This piece passes a robot joint's torque, 157 N m at peak, from the reducer to the next link. The datum is the link's shoulder. From it rises a collar 103.9 mm across and 11 mm high with an 88 mm bore and eight radial M4 threads at half its height. The reducer's output face is at 17 mm: 76 mm across, twelve M4 threads on a 57 mm circle, 6 mm deep. In its middle spins a hollow shaft, 35 mm outside and 29 mm inside, whose end is at 16 mm. An 18 mm tube for cables, which stays still against the link, has to be held inside that shaft, starting at 13 mm. All this turns in a housing with a 115.1 mm bore, which must be sealed against dust and wiping fluid and should hide the screws. Sixty are made a year.

Reducer and link both have to be screwed on in very little length, so the piece is a shallow cup. Its rim slips over the link's collar and takes eight countersunk M4 screws from the side, which the housing's bore then hides. At peak each carries 157 / (8 × 0.052) = 377 N in shear.

The cup's floor is 5 mm thick under the twelve reducer screws. At 4 kN each head presses on about 23 mm² with some 177 MPa, so I take 7075-T6, which has far more in hand than 6061. A 0.6 mm deep recess centres the reducer.

A hub 23 mm across reaches into the spinning shaft, 3 mm clear all round, and gives the cable tube 14 mm of bonded seat against a shoulder. The floor is relieved there to stay 0.5 mm off the shaft's end. A groove in the 114.4 mm rim takes an O-ring of 1.5 mm cord. The cables' mouth is rounded. It is turned in two chuckings, then drilled.

The model, in build123d:

```python
"""Large output flange."""

from types import SimpleNamespace
from build123d import *

DOWN = (Align.CENTER, Align.CENTER, Align.MAX)
CLEAR = {2: 2.4, 2.5: 2.9, 3: 3.4, 4: 4.5, 5: 5.5, 6: 6.6, 8: 9, 10: 11}  # ISO 273, medium
SLIP = 0.04
SEAM = 0.5
LIP = 0.6
LARGE = SimpleNamespace(
    name="Large", d=120, wall=4, length=153, rim=143, cap_under=132, cap_round=7, cap_disc=104, cap_pcd=100, rim_bore=92,
    axis=84, branch=62, branch_d=116, collar=104, collar_bore=88, collar_h=11, radial=8, screw=4, radial_length=12,
    skirt=115.1, out=17, seat=38, ledge=46, ledge_t=8, rear_screws=6, rear_length=14, driver_way=8, dowel=(4, 10),
    flange_d=115, flange_t=9, pcd=102, flange_screws=12, body_d=90, body_end=65.5, input_end=71.5,  # hollow strain wave unit 25
    out_d=76, out_pcd=57, out_screws=12, shaft_d=35, shaft_bore=29, input_d=42, input_pcd=35.5,
    stator_d=85, stator_bore=63, stack=73.5, stack_h=13, winding=5.5, stator_rim=2.2, rotor_bore=51,  # frameless motor 85 x 13
    can_d=94, can_floor=94, can_end=102, bearing=(25, 37, 7), inner_ring=28.8, ball=3.5, washer=(36.6, 31, 0.4),  # bearing 6805
    hub_d=24, hub_flat=1, hub_bore=19, tube_d=18, bush=20, brake_d=62, brake_h=16, post_r=36, post_h=30, lead_r=35.5, ring_d=38, ring_bore=22,
    board_d=88, board_flat=34, board_hole=22, plug_r=18, branch_plug=28, poles=3, lead_slot=23, trunk=4.5, motor_lead=4, arm_d=80, arm_wall=4, flare=30, lap=25)
FLOOR_STEP = 1
TUBE_HUB, TUBE_HUB_WALL, TUBE_STOP, NOSE_RELIEF, CABLE_EDGE = 10, 2.5, 1, 1.5, 0.8  # the centre tube's seat reaches into the wave generator; its mouth is rounded for the cables
HEAD_SINK = 0.4


def ring(radius, count, start=0, z=0):
    """Places on a bolt circle, looking along +z."""
    return [Rot(0, 0, start + 360 * k / count) * Pos(radius, 0, z) for k in range(count)]


def spokes(radius, count, z):
    """Places round a collar, looking outward."""
    return [place * Rot(0, 90, 0) for place in ring(radius, count, 180 / count, z)]


def outline(*corners, plane=Plane.XY):
    """A face through corners (x, y). A third number rounds its corner, or chamfers it if it is negative."""
    points = [corner[:2] for corner in corners]
    turning = sum(a[0] * b[1] - a[1] * b[0] for a, b in zip(points, points[1:] + points[:1]))
    face = Face(Wire.make_polygon(points if turning > 0 else points[::-1]))
    for x, y, size in (corner for corner in corners if len(corner) > 2):
        vertex = face.vertices().sort_by_distance((x, y, 0))[0]
        face = face.fillet_2d(size, [vertex]) if size > 0 else face.chamfer_2d(-size, -size, [vertex])
    return plane * face


def turn(*corners, mode=Mode.ADD):
    """Revolves corners (radius, height) about z."""
    revolve(outline(*corners, plane=Plane.XZ), Axis.Z, mode=mode)


def bore(places, d, depth):
    """Holes that go in against each place's z."""
    with Locations(*places):
        Cylinder(d / 2, depth, align=DOWN, mode=Mode.SUBTRACT)


def countersunk(places, size, depth):
    """Seats for ISO 10642 heads, which lie just under a round face."""
    r, mouth = CLEAR[size] / 2, 1.12 * size + HEAD_SINK
    with BuildPart(mode=Mode.PRIVATE) as cutter:
        turn((0, 0.3), (mouth + 0.3, 0.3), (r, r - mouth), (r, -depth), (0, -depth))
    add([place * cutter.part for place in places], mode=Mode.SUBTRACT)


def socket_holes(j):
    return spokes(j.skirt / 2 - 0.35, j.radial, j.collar_h / 2)


def output_holes(j, z):
    return ring(j.out_pcd / 2, j.out_screws, 0, z)


j = LARGE

r, tube, top, floor = j.skirt / 2 - 0.35, j.tube_d / 2, j.out + LIP, j.collar_h + FLOOR_STEP
groove, hub, relief = (j.collar_h + top) / 2, tube + TUBE_HUB_WALL, j.out - NOSE_RELIEF
with BuildPart() as flange:
    turn((tube - 1, floor, CABLE_EDGE), (j.collar_bore / 2, floor), (j.collar_bore / 2, j.collar_h), (j.collar / 2, j.collar_h), (j.collar / 2, SEAM, -0.5), (r, SEAM, -0.3), (r, groove - 1), (r - 0.95, groove - 1), (r - 0.95, groove + 1), (r, groove + 1),
         (r, top, -0.5), ((j.out_d + SLIP) / 2, top), ((j.out_d + SLIP) / 2, j.out), (j.shaft_d / 2 + 1, j.out), (j.shaft_d / 2 + 1, relief),
         (hub, relief), (hub, j.out + TUBE_HUB, -0.5), (tube, j.out + TUBE_HUB, -0.5), (tube, floor + TUBE_STOP), (tube - 1, floor + TUBE_STOP))
    bore(output_holes(j, top), CLEAR[j.screw], top)
    countersunk(socket_holes(j), j.screw, 8)

result = flange.part
```
